Design the latch, also a crank, that pulls a lid down under a fixed roller. Datum: its shaft's axis, lid locked.

The roller, 8 mm across, lies 58 mm straight below. The shaft is 12 mm with flats 8 mm apart, which face 15 degrees below forward. A 6 mm crank pin gets pressed in 13 mm from the axis, 8 degrees rearward of straight down, and pushes up with 140 N. To release, the latch swings up and forward by 100 degrees and lies flat against the underside of a pad 27.8 mm above the axis, 48 mm forward, where a magnet holds it. Locked, the roller is its end stop.

It must catch a lid standing 4 mm high. One of each pair carries a 20 x 8 x 2 mm magnet 66.5 mm out, 16 degrees rearward. The housing lies 72 mm below the axis. Sideways there are 3.9 mm, and at the carried magnet 3 mm more on the inner side. Greased, 3,000 a year.

Everything lies in one plane with 3.9 mm of width, so this is a flat plate: 3 mm quenched and tempered 42CrMo4, laser-cut and zinc-plated. The crank pin's hole is reamed to 5.97 mm, because a cut edge is no press fit.

The rim runs under the roller at 62.15 mm radius, which leaves 0.15 mm of play. Its outer edge is at 71 mm, 1 mm clear of the housing. That makes it 8.85 mm wide, just enough for the 8 mm magnet. Over its last 20 degrees the rim opens out to 68 mm, which gathers a lid standing 4 mm high.

With the full 140 N where the lead-in ends, 62 mm from its root, the rim sees about 220 MPa; tempered steel yields above 600.

The slot ends in a straight face 4 mm forward of centre, where the roller stops it. The straight front edge lies level under the pad after 100 degrees.

CAD program (OpenSCAD, mm):

```openscad
// Hook.

$fn = 360;

SHAFT_Z = 284;
SHAFT_D = 12;
FLAT = 4;
CRANK = 13;
OVER_CENTRE = 8;
SWING = 100;
PIN = 6;
PLAY = 0.3;
PRESS = 0.03;
STEEL = 3;
CATCH_Z = 226;
ROLLER_D = 8;
HOOK_R = SHAFT_Z - CATCH_Z;
HOOK_OUT = 71;
HOOK_TIP = -90;
HOOK_LEAD = 20;
HOOK_REST = 27.8;
ARM_DROOP = 15;

// A place about the lock shaft; the angle runs from straight down toward the front.
function polar(radius, angle) = [radius * sin(angle), -radius * cos(angle)];

CRANK_AT = polar(CRANK, -OVER_CENTRE);

function unit(v) = v / norm(v);

// The shorter arc about c from p to q, without its last point.
function arc(c, p, q) =
    let (u = p - c, v = q - c,
         sweep = atan2(u.x * v.y - u.y * v.x, u * v),
         n = ceil(abs(sweep) / 360 * $fn))
    [for (i = [0 : n - 1])
        let (a = sweep * i / n)
        c + [u.x * cos(a) - u.y * sin(a), u.x * sin(a) + u.y * cos(a)]];

// The corner b between the straight edges to a and c, rounded.
function rounded(a, b, c, r) =
    let (u = unit(a - b), v = unit(c - b),
         half = acos(u * v) / 2,
         m = b + unit(u + v) * r / sin(half),
         end = b + v * r / tan(half))
    concat(arc(m, b + u * r / tan(half), end), [end]);

// A fillet where the edge a-b, with the steel on its right, meets an arc about
// the shaft at corner; reach is the distance from the shaft to its centre.
// Gives its end on the edge, its centre and its end on the arc.
function blend(a, b, corner, r, reach) =
    let (u = unit(b - a), n = [u.y, -u.x],
         d = corner * n + r,
         m = n * d + u * sign(corner * u) * sqrt(reach * reach - d * d))
    [m - n * r, m, m * norm(corner) / reach];

// A round with two flats.
module flatted(d, across) {
    intersection() {
        circle(d = d);
        square([across, 2 * d], center = true);
    }
}

module shaft_section(play) {
    flatted(SHAFT_D + 2 * play, 2 * (FLAT + play));
}

pin = ROLLER_D / 2;
hub = 11;
inner = HOOK_R + pin + PLAY / 2;
throat = HOOK_R - pin - 1;

// the edge between them meets the pad when the latch is released
root = polar(HOOK_OUT, 90 - SWING + asin(HOOK_REST / HOOK_OUT));
knee = polar(45, 90 - SWING + asin(HOOK_REST / 45));

tip = polar(HOOK_OUT, HOOK_TIP);
nose = polar(HOOK_OUT - 3, HOOK_TIP);
lead = polar(inner, HOOK_TIP + HOOK_LEAD);

root_fillet = blend(knee, root, root, 1, HOOK_OUT - 1);
tip_fillet = blend(tip, nose, tip, 1, HOOK_OUT - 1);
lead_fillet = blend(nose, lead, lead, 10, inner + 10);

module plate() {
    polygon(concat(
        arc(root_fillet[1], root_fillet[0], root_fillet[2]),
        arc([0, 0], root_fillet[2], tip_fillet[2]),
        arc(tip_fillet[1], tip_fillet[2], tip_fillet[0]),
        [tip_fillet[0]],
        rounded(tip, nose, lead, 1),
        arc(lead_fillet[1], lead_fillet[0], lead_fillet[2]),
        arc([0, 0], lead_fillet[2], [0, -inner]),
        // seat of the roller
        [[0, -inner]],
        rounded([0, -inner], [pin, -inner], [pin, -throat], 2),
        rounded([pin, -inner], [pin, -throat], [-4, 2 - throat], 2),
        [[-4, 2 - throat], [-hub, -CRANK], [-hub, 0], [hub, 0]],
        rounded([hub, 0], knee, root, 2)
    ));
    circle(hub);
}

module hook() {
    linear_extrude(STEEL)
        difference() {
            plate();
            rotate(-ARM_DROOP) shaft_section(0.12);
            translate(CRANK_AT) circle((PIN - PRESS) / 2);
        }
}

hook();
```
